- Carries the rotor of a 1 kW servo motor and drives a screw. Heights in mm from the output tip.
- Output: M10 x 1.25 thread to 12, then a 1:10 taper to 16 mm diameter at 40, with a 5 mm key.
- Oil seal for 22 mm, from 53 to 60.
- Front bearing 25 x 52 x 15 from 63, held axially both ways. Rear bearing 17 x 40 x 12 from 140.
- Rotor core with end plates: 36 mm bore, from 83 to 137, clocked by a key.
- Brake hub: 16 mm bore, from 152 to 166, keyed and retained.
- Hardened seal sleeve: 12 mm bore, from 190 to 202.
- Encoder hub: 12 mm bore, on a shim at 208, one central M4 screw, true within 0.01.
- Loads: 23 N m; 392 N across at the tip; 490 N along, either way.
- 20,000 a year.

Parts go on from both ends, so the diameters fall both ways from a 41 mm collar that stops the rotor. C45 bar is turned at both ends and ground between centres, which keeps the seats true to one axis. The seal's land is hardened.

Strength is settled at the output. At the rear end of the taper's keyway a round section of 12.1 mm remains: 16 × 23,000 / (π × 12.1³) = 66 MPa. The side load bends the same section, 36 mm from the tip, at 32 × 392 × 36 / (π × 12.1³) = 81 MPa, and together they make √(81² + 3 × 66²) = 140 MPa. The side load bends the 8.2 mm thread relief at 87 MPa. Normalised C45 bar of this size yields at 305 MPa, but the shaft turns under the side load, so fatigue decides. Half the bar's tensile strength of 580 MPa, less a sixth for a turned surface, leaves 240 MPa. The keyway's 140 MPa already counts its notch, because the 12.1 mm section carries (15.6 / 12.1)³ = 2.1 times the stress of the full 15.6 mm. The relief is drawn with sharp corners and must be turned with a radius of 0.6 mm: its notch then at most doubles the 87 MPa, to 174 MPa. With that radius both sections suit C45.

The bearing seats are drawn 0.012 mm over nominal, which is the mean interference at the front; at the rear it is 0.009 mm. The bearings' own bores are under nominal, so the seats are ground to k5: 25.002 to 25.011 and 17.001 to 17.009 mm. The seal sleeve's seat is drawn the same way and ground to 12.001 to 12.009 mm. The bearings sit against shoulders of 31 and 22 mm. A circlip groove in front of the larger bearing takes inward thrust. Its land is 1.4 mm, short of the 1.7 mm in DIN 471, but 490 N shears it at only 490 / (π × 23.9 × 1.4) = 5 MPa. The rotor seat is 36.05 mm for a press fit. The brake hub's seat is 15.95 mm, so the hub slides on, and a second circlip keeps it there.

All three keyways lie in one line and are milled in one clamping. The tail is 0.02 mm under 12 mm, which centres the encoder hub within 0.01.

The model, in CadQuery:

```python
"""Shaft."""

import math
import cadquery as cq

SHAFT_OUT = 58
FLANGE_H = 17
FRAME_H = 57
BRACKET_H = 27.5
HOUSING_H = 30.5
PEDESTAL_H = 5
Z_FRAME = SHAFT_OUT + FLANGE_H
Z_BRACKET = Z_FRAME + FRAME_H
Z_HOUSING = Z_BRACKET + BRACKET_H
Z_BASE = Z_HOUSING + HOUSING_H + PEDESTAL_H
LEAD_IN = 0.5
PITCH = {2.5: 0.45, 3: 0.5, 4: 0.7, 5: 0.8}
FRONT_SEAL = (22, 40, 7)  # shaft, bore, width
FRONT_BEARING = (25, 52, 15, 33.6, 7.9)  # 6205: bore, outside, width, inner ring, ball
FRONT_BEARING_AT = 5  # above the flange face
SHEET_T = 0.5
SHEETS = 100
CORE_H = SHEETS * SHEET_T
Z_CORE = 85
ROTOR_BORE = 36
ROTOR_TIGHT = 0.05
END_PLATE_T = 2
REAR_BEARING = (17, 40, 12, 24.4, 6.7)  # 6203
Z_REAR_BEARING = 140
HUB_BORE = 16
HUB_H = 14
Z_HUB = Z_REAR_BEARING + REAR_BEARING[2]
SLEEVE, SLEEVE_AT = (15, 12, 12), -5  # outside, bore, width: a needle bearing's inner ring, as a hard race for the dust seal
DISC_FIT = 0.02  # play of the hub on the shaft: it runs true within 0.01
TIP_D = 10
TIP_L = 12
TIP_RELIEF = (8.2, 2.5)
TAPER_D, TAPER_L, TAPER = 16, 28, 0.1
COLLAR_D, COLLAR_H, ABUTMENT_D, REAR_ABUTMENT_D = 41, 2.5, 31, 22
SHAFT_L = 208
TAIL_D, NECK_D = SLEEVE[1], 14
SHAFT_CLIP = (23.9, 1.2, 1.3, 1.7)  # DIN 471 25 x 1.2: groove, thickness, groove width, land (cut to 1.4 here, so that the step clears the oil seal)
HUB_CLIP = (15.2, 1, 1.1, 1.5)  # DIN 471 16 x 1
BEARING_TIGHT = 0.012  # mean interference of a k5 seat
RELIEF_W, RELIEF_IN = 1.5, 0.3
KEY_W = 5
KEYWAY_IN = 3
TAPER_KEY, TAPER_KEY_FLOOR, HUB_KEY = 20, 4.3, 12
CORE_KEY = 40
TAIL_THREAD = (4, 10, 13)  # size, tapped, drilled
Z_FRONT_BEARING = SHAFT_OUT + FRONT_BEARING_AT


def lean(height, degrees):
    return height * math.tan(math.radians(degrees))


def turned(*corners):
    """A solid revolved about z, through (radius, height) corners."""
    return cq.Workplane("XZ").polyline(corners).close().revolve(360, (0, 0, 0), (0, 1, 0))


def tapped_hole(size, tapped, drilled):
    """A blind thread below z = 0, with the rest of its core hole and the drill's point."""
    core = (size - PITCH[size]) / 2
    return turned((0, 0), (size / 2, 0), (size / 2, -tapped), (core, -tapped), (core, -drilled), (0, -drilled - lean(core, 20)))


Z_COLLAR = Z_CORE - END_PLATE_T
Z_CORE_END = Z_CORE + CORE_H + END_PLATE_T + 1
Z_HUB_CLIP = Z_HUB + HUB_H
Z_TAIL = Z_HUB_CLIP + HUB_CLIP[2] + HUB_CLIP[3]
Z_SLEEVE = Z_BASE + SLEEVE_AT
Z_FRONT_SEAT = Z_FRONT_BEARING - SHAFT_CLIP[2] - SHAFT_CLIP[3] + 0.3
TAPER_KEY_AT, CORE_KEY_AT, HUB_KEY_AT = TIP_L + TAPER_L / 2, Z_CORE + CORE_H / 2, Z_HUB + HUB_H / 2
CORE_KEY_FLOOR, HUB_KEY_FLOOR = ROTOR_BORE / 2 - KEYWAY_IN, HUB_BORE / 2 - KEYWAY_IN
FRONT_SEAT_D, REAR_SEAT_D, CORE_SEAT_D, HUB_SEAT_D = FRONT_BEARING[0] + BEARING_TIGHT, REAR_BEARING[0] + BEARING_TIGHT, ROTOR_BORE + ROTOR_TIGHT, HUB_BORE - 0.05
FRONT_STEPS = [(FRONT_SEAL[0], TIP_L + TAPER_L, Z_FRONT_SEAT, 1), (FRONT_SEAT_D, Z_FRONT_SEAT, Z_FRONT_BEARING + FRONT_BEARING[2], 0.3),
               (ABUTMENT_D, Z_FRONT_BEARING + FRONT_BEARING[2], Z_COLLAR - COLLAR_H, 0.3), (COLLAR_D, Z_COLLAR - COLLAR_H, Z_COLLAR, 0.3)]
REAR_STEPS = [(TAIL_D - DISC_FIT, SHAFT_L, Z_SLEEVE + SLEEVE[2], 0.8), (TAIL_D + BEARING_TIGHT, Z_SLEEVE + SLEEVE[2], Z_SLEEVE, (DISC_FIT + BEARING_TIGHT) / 2), (NECK_D, Z_SLEEVE, Z_TAIL, 0.3),
              (HUB_SEAT_D, Z_TAIL, Z_HUB - 0.5, 0.3), (REAR_SEAT_D, Z_HUB - 0.5, Z_REAR_BEARING, (REAR_SEAT_D - HUB_SEAT_D) / 2),
              (REAR_ABUTMENT_D, Z_REAR_BEARING, Z_CORE_END, 0.3), (CORE_SEAT_D, Z_CORE_END, Z_COLLAR, 0.8)]
FRONT_GROOVES_OF_SHAFT = [(TIP_RELIEF[0], TIP_L - TIP_RELIEF[1], TIP_RELIEF[1]), (SHAFT_CLIP[0], Z_FRONT_BEARING - SHAFT_CLIP[2], SHAFT_CLIP[2]),
                          (FRONT_BEARING[0] - 2 * RELIEF_IN, Z_FRONT_BEARING + FRONT_BEARING[2] - RELIEF_W, RELIEF_W)]
REAR_GROOVES_OF_SHAFT = [(TAIL_D - 2 * RELIEF_IN, Z_SLEEVE, RELIEF_W), (HUB_CLIP[0], Z_HUB_CLIP, HUB_CLIP[2]), (REAR_BEARING[0] - 2 * RELIEF_IN, Z_REAR_BEARING, RELIEF_W), (ROTOR_BORE - 2 * RELIEF_IN, Z_COLLAR, 1)]
SHAFT_TIP = [(TIP_D / 2 - 1, 0), (TIP_D / 2, 1), (TIP_D / 2, TIP_L), ((TAPER_D - TAPER * TAPER_L) / 2 - LEAD_IN, TIP_L), ((TAPER_D - TAPER * (TAPER_L - LEAD_IN)) / 2, TIP_L + LEAD_IN), (TAPER_D / 2, TIP_L + TAPER_L)]
CENTRE_D = (4, 5.5)  # 60 degree centres in the tip and in the tail


def step_path(steps):
    path = [point for d, start, end, edge in steps for point in ((d / 2 - edge, start), (d / 2, start + math.copysign(edge, end - start)), (d / 2, end))]
    return path[:1] + [point for last, point in zip(path, path[1:]) if math.dist(last, point) > 1e-6]


shaft = turned(*SHAFT_TIP, *step_path(FRONT_STEPS), *step_path(REAR_STEPS)[::-1], (0, SHAFT_L), (0, 0))
for root, start, width in FRONT_GROOVES_OF_SHAFT + REAR_GROOVES_OF_SHAFT:
    shaft = shaft.cut(turned((root / 2, start), (root / 2 + 2, start), (root / 2 + 2, start + width), (root / 2, start + width)))
for floor, at, length in ((TAPER_KEY_FLOOR, TAPER_KEY_AT, TAPER_KEY), (CORE_KEY_FLOOR, CORE_KEY_AT, CORE_KEY), (HUB_KEY_FLOOR, HUB_KEY_AT, HUB_KEY)):
    shaft = shaft.cut(cq.Workplane("YZ", origin=(floor, 0, at)).slot2D(length, KEY_W, 90).extrude(KEY_W))
shaft = shaft.cut(turned((0, 0), (CENTRE_D[0] / 2, 0), (0, lean(CENTRE_D[0] / 2, 60))))
shaft = shaft.cut(turned((0, SHAFT_L), (CENTRE_D[1] / 2, SHAFT_L), (0, SHAFT_L - lean(CENTRE_D[1] / 2, 60))))
shaft = shaft.cut(tapped_hole(*TAIL_THREAD).translate((0, 0, SHAFT_L)))

result = shaft
```
